- Encloses the motor of a robot joint, holds the rotor's rear bearing, and carries the driver board and rear cover.
- Datum: its front joint face. A spigot of 69 mm, 2 mm long, enters there. Six M3 threads lie ahead on a 74 mm circle at 30°, 90° and so on; a 2 mm dowel stands 2 mm proud on that circle at 47°.
- Rotor: 68 mm across, ending at 15.4 mm, with a 21.6 mm recess round the bearing. Its shaft carries a 6 mm encoder magnet, which reaches 19.3 mm and is read by the driver board.
- Bearing: 8 × 16 × 5 mm, from 12.6 mm, with a 0.7 mm spring washer behind it pressing with 10 N.
- Board: front face at 21 mm, four M2 screws on a 51 mm circle at 50°, 130°, 230° and 310°.
- Cover: seats at 19 mm, four M2 screws on a 65 mm circle at 45°, 135° and so on. At 180° its hood spans 20 mm, out to R40.
- A contact strip, 10 mm wide, passes at 180° between 35.6 and 38.1 mm from the axis. Plugs of 5.4 × 2.5 mm pass there first.
- At most 90 mm across; light; 1,000 a year.

Rotor alignment decides the process. The 69 mm pilot and the 16 mm bearing seat are turned in one chucking, and the rest is milled from 6061-T6 and anodised.

The outline is 80 mm over lobes, which give the screws 1.35 mm of wall outside their holes. Between lobes it drops to 72 mm, a 1.5 mm wall. Nine blind holes and a rear pocket take out more mass; the rear wall is 3 mm, and 1.6 mm in the pocket.

A 20 mm boss holds the bearing and clears the rotor's recess by 0.8 mm a side. Its seat is 5.7 mm deep, for bearing and spring. Four posts, 2 mm high, carry the board.

The curved slot runs from R35.4 to R38.8. An empty slot passes a plug with 0.8 mm of play. It ends 9.1 mm from the centre line, beneath the hood.

CAD program (CadQuery, mm):

```python
"""Motor housing.

The solid's z = 0 is its front joint face, and z runs to the rear.
Stations (Z_...) count from the front face of the whole joint, 32 mm ahead of that.
"""

import math
import cadquery as cq

BODY_D = 80
VALLEY_D = 72
COVER_D = 65
CAP_T = 2
NOSE_L = 20.5
FOOT_T = 3
PLATE_T = 6.5
HOUSING_L = 19
Z_FOOT = CAP_T + NOSE_L
Z_PLATE = Z_FOOT + FOOT_T
Z_HOUSING = Z_PLATE + PLATE_T
LOBES = [(-5, 5), (26, 51), (74, 95), (115, 125), (145, 215), (235, 245), (265, 286), (309, 334)]
LOBE_ROOT_R, LOBE_CREST_R = 2.2, 0.6
SEAM = 0.2
LEAD = 0.3
CLEARANCE = {2: 2.4, 2.5: 2.9, 3: 3.3}
DRILL_POINT = 140
BODY_PCD = 74
FRONT_SCREWS, REAR_SCREWS = range(0, 360, 40), range(30, 360, 60)
PIN_SLIP_D = 2.1
DOWEL_ANGLE, DOWEL_L, DOWEL_PROUD = 47, 10, 1.5  # clocks the housing on the plate ahead (PLATE_T); DOWEL_PROUD is what stands out of that plate's front
ROTOR_BEARING = (8, 16, 5)
Z_REAR_BEARING = 44.6
Z_SHAFT_END = Z_REAR_BEARING + ROTOR_BEARING[2]
WAVE_ROOM = 0.7
HOUSING_BORE = 69
LOBE_HOLE_DEPTH = 16  # blind holes at the FRONT_SCREWS angles, only to lighten the housing: no screw enters them
BEARING_BOSS_D = 20
REAR_LIP_BORE = 11
REAR_WALL_T, REAR_POCKET_D, REAR_POCKET_DEPTH = 3, 60, 1.4
LEAD_SLOT_PCD, LEAD_SLOT_W, LEAD_SLOT_HALF = 74.2, 3.4, 11.5  # the way of leads and plugs through the wide lobe: circle, width, half angle
EARS = range(45, 360, 90)
POST_H = 2
POST_D = 4.6
POST_PCD = 51
POSTS = (50, 130, 230, 310)


def polar(d, angle):
    """The point at that angle on a circle of diameter d."""
    return d / 2 * math.cos(math.radians(angle)), d / 2 * math.sin(math.radians(angle))


def on_circle(d, angles):
    return [polar(d, a) for a in angles]


def revolved(outline):
    """The solid of revolution about z of an outline given as (radius, z)."""
    return cq.Workplane("XZ").polyline(outline).close().revolve(360, (0, 0, 0), (0, 1, 0))


def drilled(d, depth, points):
    """What a drill takes out along +z from z = 0 at each of the points."""
    tip = depth + d / 2 / math.tan(math.radians(DRILL_POINT / 2))
    hole = revolved([(0, 0), (d / 2, 0), (d / 2, depth), (0, tip)]).val()
    return cq.Workplane("XY").pushPoints(points).eachpoint(lambda loc: hole.moved(loc))


def arc_slot(d, width, start, end):
    middle = (start + end) / 2
    return (
        cq.Workplane("XY")
        .moveTo(*polar(d + width, start))
        .threePointArc(polar(d + width, middle), polar(d + width, end))
        .tangentArcPoint(polar(d - width, end), relative=False)
        .threePointArc(polar(d - width, middle), polar(d - width, start))
        .tangentArcPoint(polar(d + width, start), relative=False)
        .close()
    )


def at_radius(r):
    return lambda s: abs(math.hypot(s.Center().x, s.Center().y) - r) < 0.01


def lobed_outline():
    outline = cq.Workplane("XY").moveTo(*polar(VALLEY_D, LOBES[0][0]))
    for (start, end), (following, _) in zip(LOBES, [*LOBES[1:], (LOBES[0][0] + 360, 0)]):
        outline = (
            outline.lineTo(*polar(BODY_D, start))
            .threePointArc(polar(BODY_D, (start + end) / 2), polar(BODY_D, end))
            .lineTo(*polar(VALLEY_D, end))
            .threePointArc(polar(VALLEY_D, (end + following) / 2), polar(VALLEY_D, following))
        )
    return outline.close()


def lobed_layer(thickness):
    return (
        lobed_outline()
        .extrude(thickness)
        .edges("|Z").filter(at_radius(VALLEY_D / 2)).fillet(LOBE_ROOT_R)
        .edges("|Z").filter(at_radius(BODY_D / 2)).fillet(LOBE_CREST_R)
        .faces("<Z or >Z").edges().chamfer(SEAM)
    )


def lead_slot():
    return arc_slot(LEAD_SLOT_PCD, LEAD_SLOT_W, 180 - LEAD_SLOT_HALF, 180 + LEAD_SLOT_HALF)


Z_SPRING_FLOOR = Z_SHAFT_END + WAVE_ROOM


def motor_bore():
    """The room for the motor, with the rear bearing's seat in its boss."""
    bore_r, boss_r = HOUSING_BORE / 2, BEARING_BOSS_D / 2
    seat_r, lip_r = ROTOR_BEARING[1] / 2, REAR_LIP_BORE / 2
    wall = HOUSING_L - REAR_WALL_T
    seat, spring_floor = Z_REAR_BEARING - Z_HOUSING, Z_SPRING_FLOOR - Z_HOUSING
    return revolved([
        (0, 0), (bore_r + LEAD, 0), (bore_r, LEAD), (bore_r, wall), (boss_r, wall), (boss_r, seat),
        (seat_r + LEAD, seat), (seat_r, seat + LEAD), (seat_r, spring_floor),
        (lip_r, spring_floor), (lip_r, HOUSING_L), (0, HOUSING_L)])


def rear_pocket():
    """The room under the driver: a pad for each post stands out from its rim, the bearing's boss in its middle."""
    return (
        cq.Sketch()
        .circle(REAR_POCKET_D / 2)
        .push(on_circle(POST_PCD + POST_D, POSTS))
        .circle(POST_D + 0.3, mode="s")
        .reset()
        .vertices()
        .filter(lambda v: at_radius(REAR_POCKET_D / 2)(v) and abs(v.Center().y) > 1)
        .fillet(3.2)
        .reset()
        .circle(BEARING_BOSS_D / 2, mode="s")
    )


front = cq.Workplane("XY")
rear = cq.Workplane("XY", origin=(0, 0, HOUSING_L))

housing = (
    lobed_layer(HOUSING_L)
    .cut(motor_bore())
    .cut(rear.placeSketch(rear_pocket()).extrude(-REAR_POCKET_DEPTH))
    .union(rear.pushPoints(on_circle(POST_PCD, POSTS)).circle(POST_D / 2).extrude(POST_H))
    .cut(lead_slot().extrude(HOUSING_L))
    .cut(front.pushPoints(on_circle(BODY_PCD, REAR_SCREWS)).circle(CLEARANCE[3] / 2).extrude(HOUSING_L))
    .cut(drilled(CLEARANCE[3], LOBE_HOLE_DEPTH, on_circle(BODY_PCD, FRONT_SCREWS)))
    .cut(
        rear.pushPoints(on_circle(COVER_D, EARS) + on_circle(POST_PCD, POSTS))
        .circle(2 / 2)
        .extrude(REAR_WALL_T, both=True)
    )
    .cut(drilled(PIN_SLIP_D, DOWEL_L - DOWEL_PROUD - PLATE_T + 0.5, on_circle(BODY_PCD, [DOWEL_ANGLE])))
)

result = housing
```
